Pupils open this door in the belly of a toy quadcopter to change its battery, without tools. Positions are from the craft's centre at floor level, z up, nose to -y.

- Hinge: a 1.5 mm steel pin along x at y -26.5, z 21.6.
- Opening: 28 mm wide; the belly's underside is at z 20.
- Catch: the bay's roof, z 31.2 to 32, has a window 17.8 mm wide from y 28.7 to 32.1.
- A fixed strap crosses the bay from y -4.5 to 4.5, with its underside at z 21.2.
- Cell: underside at z 22.2, rear end at y 21.15. The door stops it from sliding back.
- It must swing at least 140 degrees, open with less than 15 N, and stay shut when the craft drops 450 mm onto its feet.
- Keep 15 mm above the floor.
- Quantity: 100,000 a year.

A latch that bends at every battery change suits PP, and the whole door is one injection moulding: plate, knuckles, cell stop and latch.

The latch stands at the rear, 17 mm wide and 1.1 mm thick, free over 10.5 mm. To clear its 1.1 mm catch it strains 1.5 x 1.1 x 1.1 / 10.5² = 1.6 %, and the force is about 7 N at the catch, or 12 N from a thumb 3 mm lower.

The plate is 27.6 mm wide and only 0.9 mm thick, because the strap lies 0.3 mm above it. Flanges along the edges stiffen it but have to stop at the strap. Two runners, 0.8 mm wide and 2.4 mm deep, carry that stiffness past the strap on the underside. Without them the plate alone would take the bending there in a drop, and its sag would draw the latch off the roof. They end at z 17.6.

Closed knuckles with 1.7 mm holes turn on the pin. A cross wall at y 21.4 stops the cell.

The part in build123d (millimetres):

```python
"""Battery door. Hinged at the front of the bay; the middle of its rear wall is a latch that hooks over the bay's roof."""

import math
from build123d import *

WALL = 0.8
RIB = 0.75
DRAFT, FINE_DRAFT = 1, 0.6  # on walls; on ribs, bosses and core pins
PLAY = 0.1
BOX_BOTTOM = 20
BAY_W, BAY_TOP = 28, 31.2  # takes a 500 mAh pouch cell, which may swell by 1.5
ROOF = BAY_TOP + WALL
CELL = (25.5, 43.3, 7.5)
CELL_Y = -0.5
CELL_Z = 22.2
CELL_PLAY = 0.25
STRAP_W = 9
CELL_STOP_Z = (23, 26.4)
HINGE_Y = -26.5
HINGE_D = 1.5
KNUCKLE_R = 1.6
KNUCKLE_W = 3
HINGE_Z = BOX_BOTTOM + KNUCKLE_R
DOOR_W, DOOR_END, DOOR_T, DOOR_FLANGE = BAY_W - 0.4, 32, 0.9, 23.6
RUNNER_Y, RUNNER_H, RUNNER_RAMP = (-19, 29), 2.4, 8  # two runners under the door carry its flanges past the strap, so that it can't sag off its latch
LATCH_W = 17
LATCH_SLIT = 1.2
LATCH_HEAD = 3.4
LATCH_CATCH = 1.1
LATCH_Y, LATCH_T, LATCH_ROOT = 30, 1.1, 21.5  # its front face, its thickness, and the top of the thick floor that it stands on


def lean(height, draft=DRAFT):
    return abs(height) * math.tan(math.radians(draft))


def pad(length, width, z0, z1, x=0, y=0, draft=DRAFT, radius=0):
    """A rectangular rib, block or pocket, length x width at z0, that narrows toward z1."""
    with BuildPart() as block:
        for z, less in ((z0, 0), (z1, 2 * lean(z1 - z0, draft))):
            with BuildSketch(Plane((x, y, z))):
                if radius:
                    RectangleRounded(length - less, width - less, radius)
                else:
                    Rectangle(length - less, width - less)
        loft(ruled=True)
    return block.part


def prism(corners, plane, thickness):
    """An outline drawn in a plane and extruded to both sides of it."""
    with BuildPart() as solid:
        with BuildSketch(plane):
            Polygon(*corners, align=None)
        extrude(amount=thickness / 2, both=True)
    return solid.part


def hinge_hole(d):
    return Solid.make_cylinder(d / 2, BAY_W + 6, Plane((-BAY_W / 2 - 3, HINGE_Y, HINGE_Z), z_dir=(1, 0, 0)))


def latch_width():
    return pad(LATCH_W, 8, BOX_BOTTOM + DOOR_T, ROOF + LATCH_HEAD + 1, y=DOOR_END - RIB, draft=FINE_DRAFT)


top, inner, back, tip = BOX_BOTTOM + DOOR_T, DOOR_END - RIB, LATCH_Y + LATCH_T, DOOR_END + PLAY + LATCH_CATCH
stop = CELL_Y + CELL[1] / 2 + CELL_PLAY
with BuildPart() as rear_wall:
    add(prism([(inner - 0.2, top), (DOOR_END, top), (DOOR_END - 0.1, BAY_TOP - 0.3), (inner - 0.1, BAY_TOP - 0.3)], Plane.YZ, DOOR_W))
    side = (DOOR_W - LATCH_W) / 2 - LATCH_SLIT
    add(Compound([pad(side, 4, top, BAY_TOP, way * (DOOR_W - side) / 2, inner, FINE_DRAFT) for way in (-1, 1)]), mode=Mode.INTERSECT)
with BuildPart() as latch:  # its ramp starts far enough forward to meet the window's edge on the door's arc
    add(prism([(LATCH_Y, top), (back, top), (back + 0.12, ROOF), (tip, ROOF), (tip, ROOF + 0.5),
               (LATCH_Y + 0.85, ROOF + LATCH_HEAD), (LATCH_Y + 0.35, ROOF + LATCH_HEAD)], Plane.YZ, LATCH_W))
    add(latch_width(), mode=Mode.INTERSECT)
with BuildPart() as runner:
    (front, rear), low = RUNNER_Y, BOX_BOTTOM - RUNNER_H
    add(pad(WALL, rear - front, BOX_BOTTOM, low, (DOOR_W - WALL) / 2, (front + rear) / 2, FINE_DRAFT))
    add(prism([(front, BOX_BOTTOM), (front + RUNNER_RAMP, low), (rear - RUNNER_RAMP, low), (rear, BOX_BOTTOM)], Plane.YZ, 2 * DOOR_W), mode=Mode.INTERSECT)
with BuildPart() as door:
    add(pad(DOOR_W, DOOR_END - HINGE_Y, BOX_BOTTOM, top, y=(DOOR_END + HINGE_Y) / 2, draft=0))
    add(pad(LATCH_W + LATCH_SLIT, 2, BOX_BOTTOM - 1, top, y=back + 1, draft=0), mode=Mode.SUBTRACT)
    add([*rear_wall.solids(), latch.part, runner.part, runner.part.mirror(Plane.YZ)])
    for way in (-1, 1):
        with BuildSketch(Plane.YZ.offset(way * DOOR_W / 2)):
            with Locations((HINGE_Y, HINGE_Z)):
                Circle(KNUCKLE_R)
                Rectangle(KNUCKLE_R, KNUCKLE_R, align=(Align.MIN, Align.MAX))
        extrude(amount=-way * KNUCKLE_W)
    # Flanges that stiffen the door, ribs that keep the cell from tilting on its strap, the cell's rear stop, and the latch's floor
    for flange, rib, start in ((HINGE_Y + 0.5, HINGE_Y + KNUCKLE_R + 0.5, -STRAP_W / 2 - 0.5), (inner + 0.3, stop + 0.4, STRAP_W / 2 + 0.5)):
        for way in (-1, 1):
            add(pad(RIB + 0.05, abs(flange - start), top, DOOR_FLANGE, way * (DOOR_W - RIB - 0.05) / 2, (start + flange) / 2, FINE_DRAFT))
            add(pad(RIB + 0.05, abs(rib - start), top, CELL_Z - PLAY, way * (DOOR_W / 2 - KNUCKLE_W - 1), (start + rib) / 2))
    add(pad(DOOR_W - RIB, RIB + 0.15, top, CELL_STOP_Z[1], y=stop + (RIB + 0.15) / 2, draft=FINE_DRAFT))
    add(pad(DOOR_W - RIB, LATCH_Y - stop, top, LATCH_ROOT, y=(LATCH_Y + stop) / 2 + 0.4))
    add(hinge_hole(HINGE_D + 2 * PLAY), mode=Mode.SUBTRACT)

result = door.part
```
